The tilting platform of a 500 kg welding positioner. Datum: the table's axis at the top face, x rearwards, y to the right. The tilt axis lies along y, 20 mm above this face.

- On top: a slewing ring, 466 mm outside, M12 studs every 30 degrees from x on a 440 circle; those not needed may be left out. Two 10 mm dowels.
- Below: a gearmotor centred at (0, 124), with a 110 spigot and four M10 on a 130 circle. Its screws may not stand above the top.
- Pivot cheeks bolt to the left and right edges, 470 apart, with M10. Left: x = 0, ±58. Right: ±50, ±140, ±252. 8 mm dowels at ±29 left, ±95 right.
- A welding contact's 60 mm neck passes at (-218, -187), with three M6 on an 82 circle.
- Also underneath: two switch strikers, a conduit fitting, a grease plug and an earth bolt.
- Tilt torque, 1,810 Nm, enters from the right cheek only.

Almost everything bolts on flat, so this is one plate of S235, 532 × 470 mm, laser cut from 25 mm plate with 2 mm to spare on the left and right edges. Its top is then faced in one clamping, down to 20 mm, because a slewing ring needs a flat seat. In the same clamping these two edges are milled square to the top, the gearmotor's 110 mm hole and the contact's 60 mm hole are bored, and the ring's two dowel holes are drilled and reamed: a cut edge only 0.3 mm out of square over the 20 mm would lean a cheek by 0.9 degrees, and the gearmotor's spigot and the ring's dowels set how the pinion meshes with the ring. The other holes are drilled after that, so the countersinks keep their depth, and the cheeks' dowel holes are reamed.

The 20 mm thickness lets M10 bolts go into the edges, with 5 mm of steel above and below the thread. It also carries the one-sided torque: beside the gearmotor's hole and its screws about 390 mm of width remains, and 3 × 1,810,000/(390 × 20²) gives 35 MPa.

Ten of the twelve stud holes are used. The one at the left pivot would run into the cheek's middle bolt, which is drilled 28 mm deep, and I leave out its opposite too. The gearmotor's screws are countersunk, so they stay flush with the top.

The front left corner is rounded to 48 mm about the contact's hole, which keeps an even 18 mm of steel round it. An M6 set screw enters there from the edge and grips the neck.

The model, in build123d:

```python
"""Cradle plate. z = 0 is its underside; the brief's datum, the top face, lies at z = 20."""

from math import cos, radians, sin
from types import SimpleNamespace
from build123d import *

PLATE = 20  # thickness
CRADLE_X, CRADLE_Y = 266, 235  # half sizes
CORNER_R, CORNER_CHAMFER = 48, 45
LUG_BOLTS = (-58, 0, 58)
SECTOR_BOLTS = (-252, -140, -50, 50, 140, 252)
CHEEK_DOWELS = {"lug": (-29, 29), "sector": (-95, 95)}
EDGE_THREAD = 23
EDGE_DRILL = 28
EDGE_DOWEL_D = 8
EDGE_DOWEL_DEPTH = 18
STRIKER_FOOT = 60
STRIKER_X, TILT_STRIKER_Y = 268, -86
STRIKER_HOLES, LEVEL_STRIKER_Y = (13, 35), -32  # from the end of the foot
TURN_MODULE, RING_TEETH = 4, 79
TURN_PINION = SimpleNamespace(module=TURN_MODULE, teeth=17, width=40, bore=28, key=(8, 7, 32), key_top=3.3)
TURN_CENTRES = TURN_MODULE * (RING_TEETH - TURN_PINION.teeth) / 2
RING_OUTER_PCD = 440
RING_BOLTS = 12
RING_INNER_PCD = 355
GREASE_PORT_AT = (154, 0)  # M20 x 1.5 under the ring's teeth
RING_DOWEL_D = 10
RING_DOWEL_DEPTH = 11
EARTH_AT = (CORNER_R - CRADLE_X, CORNER_R - CRADLE_Y)
SLEEVE_NECK_D = 60
SLEEVE_PCD = 82
SLEEVE_CLOCK = 205
HANGER_ANGLE = 210  # with the conduit's fitting out, a key reaches the table's screws through its hole
BOND_AT = (-85, -105)  # the cradle's earth bolt
FLANGE_PCD = 130
SPIGOT_D = 110
CLEAR = {4: 4.5, 5: 5.5, 6: 6.6, 8: 9, 10: 11, 12: 13.5}
PITCH = {4: 0.7, 5: 0.8, 6: 1, 8: 1.25, 10: 1.5, 12: 1.75}
SINK = 2.24  # ISO 10642 head over thread diameter
UP = (Align.CENTER, Align.CENTER, Align.MIN)


def polar(radius, angle):
    return radius * cos(radians(angle)), radius * sin(radians(angle))


def circle_of(diameter, count, start=0):
    return [polar(diameter / 2, start + k * 360 / count) for k in range(count)]


RING_BOLT_AT = [p for p in circle_of(RING_OUTER_PCD, RING_BOLTS) if abs(p[0]) > 1]
RING_DOWEL_AT = circle_of(RING_OUTER_PCD, 2, 135)
TURN_FLANGE_AT = [(x, TURN_CENTRES + y) for x, y in circle_of(FLANGE_PCD, 4)]
SLEEVE_SCREW_AT = [(EARTH_AT[0] + x, EARTH_AT[1] + y) for x, y in circle_of(SLEEVE_PCD, 3, SLEEVE_CLOCK)]
STRIKER_AT = [(-1, TILT_STRIKER_Y), (1, LEVEL_STRIKER_Y)]
STRIKER_SCREW_AT = [(way * (STRIKER_X - STRIKER_FOOT + s), y) for way, y in STRIKER_AT for s in STRIKER_HOLES]
HANGER_AT = polar(RING_INNER_PCD / 2, HANGER_ANGLE)

with BuildPart() as plate:
    with BuildSketch() as outline:
        Rectangle(2 * CRADLE_X, 2 * CRADLE_Y)
        front, rear = outline.vertices().group_by(Axis.Y)[0].sort_by(Axis.X)
        fillet(front, CORNER_R)
        chamfer(outline.vertices().group_by(Axis.Y)[0].sort_by(Axis.X)[-1], CORNER_CHAMFER)
    extrude(amount=PLATE)
    with Locations((0, TURN_CENTRES)):
        Hole(SPIGOT_D / 2)
    with Locations([(x, y, PLATE) for x, y in TURN_FLANGE_AT]):
        CounterSinkHole(CLEAR[10] / 2, SINK * 10 / 2, counter_sink_angle=90)
    with Locations(EARTH_AT):
        Hole(SLEEVE_NECK_D / 2)
    with Locations(RING_BOLT_AT):
        Hole(CLEAR[12] / 2)
    with Locations([(x, y, PLATE) for x, y in RING_DOWEL_AT]):
        Hole(RING_DOWEL_D / 2, RING_DOWEL_DEPTH)
    with Locations([*SLEEVE_SCREW_AT, *STRIKER_SCREW_AT, BOND_AT]):
        Hole(6 / 2)  # M6
    with Locations((*EARTH_AT, PLATE / 2)):
        Cylinder(6 / 2, CORNER_R + 1, rotation=(0, -90, 0), align=UP, mode=Mode.SUBTRACT)  # M6
    with Locations(HANGER_AT, GREASE_PORT_AT):
        Hole(20 / 2)  # M20 x 1.5
    for way, bolts, dowels in ((-1, LUG_BOLTS, CHEEK_DOWELS["lug"]), (1, SECTOR_BOLTS, CHEEK_DOWELS["sector"])):
        edge = Plane((0, way * CRADLE_Y, PLATE / 2), x_dir=(1, 0, 0), z_dir=(0, way, 0))
        with Locations([edge.location * Pos(x, 0) for x in bolts]):
            Hole(10 / 2, EDGE_THREAD)  # M10
            Hole((10 - PITCH[10]) / 2, EDGE_DRILL)
        with Locations([edge.location * Pos(x, 0) for x in dowels]):
            Hole(EDGE_DOWEL_D / 2, EDGE_DOWEL_DEPTH)

result = plate.part
```
